The turntable joint at the foot of each picking arm needs a body that holds motor and gear on one axis. Datum: the gear's mounting face, z 0, with the motor toward −z.
- Gear: fixed ring 70 across, bore 54; twelve M3 screws on a 63 circle reach 6 mm past the face.
- Stator: 60 x 20, z −11 to −31, bonded.
- Rotor bearing: 17 x 26 x 5, z −7.5 to −2.5, with thrust both ways.
- Shaft seal: 20 x 26 x 3, fitted from the gear's side, floor at z −1.5.
- Rear cover: at z −34, three M3 on a 66 circle; its 60 mm spigot enters the stator bore by 2 mm and centres it.
- Arm column: bore 82, end face at z −1, twelve radial M4 screws at z −8, every 30° from 0°; a slot for a 4 mm pin at 195°, z −6.

The brake can load the joint with 130 N m. 100 a year.

Everything here depends on coaxial seats, so the part is turned from 6061-T6. The arm seat, stator bore, bearing seat and snap ring groove are cut in one chucking; the gear's pilot, 53.97 mm, follows in the second.

The seat is 81.96 mm across, and an 89 mm collar, 1 mm thick, sets the depth against the arm column. Twelve M4 threads carry 130 / (12 x 0.041) = 264 N each. They stand midway between the gear's M3 threads, because both reach the same depth in the 10 mm web.

A 1 mm lip stops the bearing toward the gear, and a groove for a snap ring stops it the other way. The lip's far side is the seal's floor. Behind the seat the body drops to 72 mm, which leaves a 6 mm wall round the stator: enough for the cover's M3 threads.

CAD program (build123d, mm):

```python
"""Housing 20."""

import functools
import math
from collections import namedtuple
from build123d import *

UP = (0, 0, 1)
DOWN = (0, 0, -1)
PITCH = {2: 0.4, 3: 0.5, 4: 0.7, 5: 0.8, 6: 1, 8: 1.25, 10: 1.5, 12: 1.75, 16: 2}
CLEAR = {3: 3.4, 4: 4.5, 5: 5.5, 6: 6.6, 8: 9, 10: 11}
LEAD_IN = 0.4
Seat = namedtuple("Seat", "screws d ends rows lengths pins", defaults=[((195, -6), (105, 6.5))])
Size = namedtuple("Size", "name skin seat gear teeth case length ratio stator rotor brake disc holds bolts output_pcd screws watts motor_grams rated peak grams fixing step shares lead lead_hole",
                  defaults=(0, (), 1.6, 5.5))
LARGE = Size("20", 92, 82, 70, 54, 70, 39, 100, 60, 36, 56, 40, 1.3, 12, 42, 8, 200, (220, 100), 52, 107, 650, Seat(12, 4, (-16.5, 26.5), (-8, 12), (10, 8)))
SEAT_PLAY = 0.04
SEAT_RELIEF = 0.5
COLLAR = 1
DOWEL = (4, 8)
KEY_PROUD = 3
RACE_SHORT = 5
STATOR_TOP = -11
HOUSING_END = -34
SHIELD_END = -41
FRONT_BEARING_Z = -7.5
SNAP_GROOVE = (26.8, 1.3)
ROTOR_BEARING = (17, 26, 5)  # 6803, sealed on both sides, with C3 clearance: k5 on the shaft, H7 in this part
RACE_SLIP = 0.02
SHAFT_SEAL, SHAFT_SEAL_Z = (20, 26, 3), (-1.5, 14.5)  # lip toward the gear; the floor of its seat here, then that of a second seal inside the gear
ON = (Align.CENTER, Align.CENTER, Align.MIN)
CUT = Mode.SUBTRACT
Bore = namedtuple("Bore", "at along d depth tap sink seat ream pitch", defaults=(0, 0, None, False, None))


def polar(r, angle, z=0):
    return Vector(r * math.cos(math.radians(angle)), r * math.sin(math.radians(angle)), z)


def circle_of(count, pcd, z, start=0):
    return [polar(pcd / 2, start + 360 * k / count, z) for k in range(count)]


def broken(points, size=LEAD_IN):
    """A turned outline (r, z) with a lead-in on each square outside corner."""
    ring, out = [Vector(p) for p in points], []
    sense = sum(p.cross(q).Z for p, q in zip(ring, ring[1:] + ring[:1]))
    for before, p, after in zip(ring[-1:] + ring, ring, ring[1:] + ring[:1]):
        u, v = (p - before).normalized(), (after - p).normalized()
        step = min((p - before).length, (after - p).length)
        cut = step if step < 2 * size else size
        out += [p - u * cut, p + v * cut] if p.X > 0 and u.cross(v).Z * math.copysign(1, sense) > 0.99 else [p]
    return [(p.X, p.Y) for p, q in zip(out, out[1:] + out[:1]) if p != q]


def outline(points, plane=Plane.XZ):
    """A sketch from corners (u, v) or (u, v, radius)."""
    with BuildSketch(plane) as sketch:
        Polygon(*[p[:2] for p in points], align=None)
        for p in points:
            if len(p) > 2:
                fillet(sketch.vertices().sort_by_distance(p[:2])[0], p[2])
    return sketch.sketch


def boss(at, along, d, length, mode=Mode.ADD):
    with Locations(Plane(at, z_dir=along)):
        Cylinder(d / 2, length, align=ON, mode=mode)


@functools.cache
def drill_shape(d, depth, tap, sink, seat, pitch):
    core = (d - (pitch or PITCH[d])) / 2 if tap else d / 2
    mouth = [(sink / 2, 0), (d / 2, (sink - d) / 2)] if sink else [(seat[0] / 2, 0), (seat[0] / 2, seat[1]), (d / 2, seat[1])] if seat else [(d / 2, 0)]
    thread = [(d / 2, tap), (core, tap)] if tap else []
    wall = [(0, 0), *mouth, *thread, (core, depth), (0, depth + 0.6 * core)]
    return Solid.revolve(Face(Wire.make_polygon([(r, 0, z) for r, z in wall])), 360, Axis.Z).rotate(Axis.Z, 20)


def drill(holes):
    """Cuts the holes; threads are plain, at their major diameter."""
    if holes:
        add([drill_shape(h.d, h.depth, h.tap, h.sink, h.seat, h.pitch).moved(Plane(h.at, z_dir=h.along).location) for h in holes], mode=CUT)


def seat_angles(size):
    return range(0, 360, 360 // size.fixing.screws)


def motor_case(size):
    """The outer radius behind the arm seat, which passes through the arm column's bore."""
    return min(size.stator + 12, size.seat - SEAT_RELIEF) / 2


def gear_screws(size, z):
    return circle_of(size.bolts, size.stator + 6 if size.step else size.gear - 7, z, 180 / size.bolts)


def shield_screws(size, z):
    return circle_of(3, size.stator + 6, z, 60)


def gear_screw_length(size):
    return 5 * math.ceil((4 - SHIELD_END if size.step else size.length - RACE_SHORT + 6) / 5)


def key_pin_hole(size, side):
    angle, z = size.fixing.pins[side > 0]
    return Bore(polar(size.seat / 2, angle, z), polar(-1, angle), DOWEL[0] - 0.02, DOWEL[1] - KEY_PROUD + 1, ream=True)


def spigot_holes(size, side):
    d, z, (pin, _) = size.fixing.d, size.fixing.rows[side > 0], size.fixing.pins[side > 0]
    return [*(Bore(polar(size.seat / 2, a, z), polar(-1, a), d, d + 4.8, tap=d + 3.4) for a in seat_angles(size) if a != pin), key_pin_hole(size, side)]


def housing_profile(size):
    seat, collar, pilot, stator, race = (size.seat - SEAT_PLAY) / 2, size.skin / 2 - 1.5, size.teeth / 2 - 0.015, size.stator / 2, (ROTOR_BEARING[1] + RACE_SLIP) / 2
    lip, end, seal, floor = FRONT_BEARING_Z + ROTOR_BEARING[2], size.fixing.ends[0], SHAFT_SEAL[1] / 2, SHAFT_SEAL_Z[0]
    return broken([(race - 1.5, floor), (seal, floor), (seal, 1.5), (pilot, 1.5), (pilot, 0), (collar, 0), (collar, -COLLAR), (seat, -COLLAR), (seat, end), (motor_case(size), end),
                   (motor_case(size), HOUSING_END), (stator + 0.02, HOUSING_END), (stator + 0.02, STATOR_TOP), (stator - 2, STATOR_TOP), (stator - 2, STATOR_TOP + 1),
                   (race, STATOR_TOP + 1), (race, lip), (race - 1.5, lip)], 0.3)


def gear_screw_holes(size):
    """Tapped, as step is 0 here; a size with a step is drilled through from both ends."""
    if size.step:
        return [Bore(p, along, CLEAR[3], 1 - HOUSING_END / 2) for z, along in ((0, DOWN), (HOUSING_END, UP)) for p in gear_screws(size, z)]
    grip = gear_screw_length(size) - size.length + RACE_SHORT
    return [Bore(p, DOWN, 3, grip + 2, tap=grip + 1) for p in gear_screws(size, 0)]


def housing_holes(size):
    return [*gear_screw_holes(size), *(Bore(p, UP, 3, 7.5, tap=6) for p in shield_screws(size, HOUSING_END)), *spigot_holes(size, -1)]


size = LARGE

with BuildPart() as part:
    revolve(outline(housing_profile(size)), Axis.Z)
    boss((0, 0, FRONT_BEARING_Z), DOWN, *SNAP_GROOVE, CUT)
    drill(housing_holes(size))

result = part.part
```
